This arm holds a tablet out from a robot's mast towards the picker. It starts at the rear face of an upright aluminium foot plate, 56 mm square, with a 20 mm cable hole in its middle. From that middle, the tilt axis lies 323 mm back and 111 mm up, level and crosswise.

The tilt joint is a bolt through two plastic friction bushes, one in each side of the arm, with 10 mm spigots up to 7 mm long and collars 1.6 mm thick outside the arm. A metal fork with its ears 28.2 mm apart inside turns on them, and its web passes 14.5 mm from the axis. The arm must stop the tilt at about 26 degrees either way. The tablet's lead, with a 9 mm plug, has to run hidden and come out below, short of the joint. Someone may lean on the tablet with 100 N, up to 474 mm behind the foot. 2,000 a year.

A hidden lead asks for a hollow arm. I take 25 mm square tube with 2 mm walls in 6061-T6, which fills the 28.2 mm between the ears, less the two collars. The 21 mm inside passes the 9 mm plug easily.

The axis lies 342 mm from the foot along a line that rises 19 degrees, so the root is sawn to that angle and welded on. The 100 N hand gives 47 N m there. The tube's section modulus is 1,308 mm3, so it sees 36 MPa, which the softened metal beside a weld still stands.

Two 10 mm holes in line take the bushes. The tube runs 10 mm past them: its corners then lie 16 mm from the axis and meet the fork's web, 14.5 mm away, after 26 degrees. The tube's own end is the stop, with no extra part.

The lead leaves through a 16 mm hole in the lower wall, 74 mm short of the joint, sized for a grommet that the plug can pass.

The model, in build123d:

```python
"""Tablet arm. The origin is the middle of the foot's rear face. The arm is drawn level, along +y; in place it is turned up about x by 19 degrees, which brings its sawn root upright."""

import math
from build123d import *

def tan(degrees):
    return math.tan(math.radians(degrees))


def polar(r, degrees):
    return r * math.cos(math.radians(degrees)), r * math.sin(math.radians(degrees))


ARM_W, ARM_WALL, ARM_RISE, ARM_L, ARM_TIP, ARM_WAY = 25, 2, 19, 342, 10, 74  # root to pivot; past the pivot; the cable leaves this far before it
FRICTION_SPIGOT = (10, 7)
ARM_GROMMET_HOLE = 16  # hole in the panel


def level(z):
    return Plane.XY.offset(z)


def across(y):
    """The plane at y, drawn in x and z; its normal is -y."""
    return Plane.XZ.offset(-y)


def along(x):
    """The plane at x, drawn in y and z; its normal is +x."""
    return Plane.YZ.offset(x)


def pegs(plane, points, d, height, draft=0.0, mode=Mode.ADD):
    """Round bosses or holes that rise from a plane, d across at the plane, narrowing by the draft."""
    way, end = plane.z_dir * math.copysign(1, height), d / 2 - abs(height) * tan(draft)
    seats = [Plane(plane.from_local_coords(p), z_dir=way) for p in points]
    for peg in [Solid.make_cone(d / 2, end, abs(height), s) if draft else Solid.make_cylinder(d / 2, abs(height), s) for s in seats]:
        add(peg, mode=mode)


def holes(plane, points, d, depth, draft=0.0):
    pegs(plane, points, d, depth, draft, Mode.SUBTRACT)


with BuildPart() as arm:
    with BuildSketch(across(-ARM_W)):
        RectangleRounded(ARM_W, ARM_W, 1)
        Rectangle(ARM_W - 2 * ARM_WALL, ARM_W - 2 * ARM_WALL, mode=Mode.SUBTRACT)
    extrude(amount=ARM_W + ARM_L + ARM_TIP, dir=(0, 1, 0))
    split(bisect_by=Plane((0, 0, 0), z_dir=(0, *polar(1, -ARM_RISE))))
    holes(along(-ARM_W / 2), [(ARM_L, 0)], FRICTION_SPIGOT[0], ARM_W)
    holes(level(-ARM_W / 2), [(0, ARM_L - ARM_WAY)], ARM_GROMMET_HOLE, ARM_WALL)

result = arm.part
```
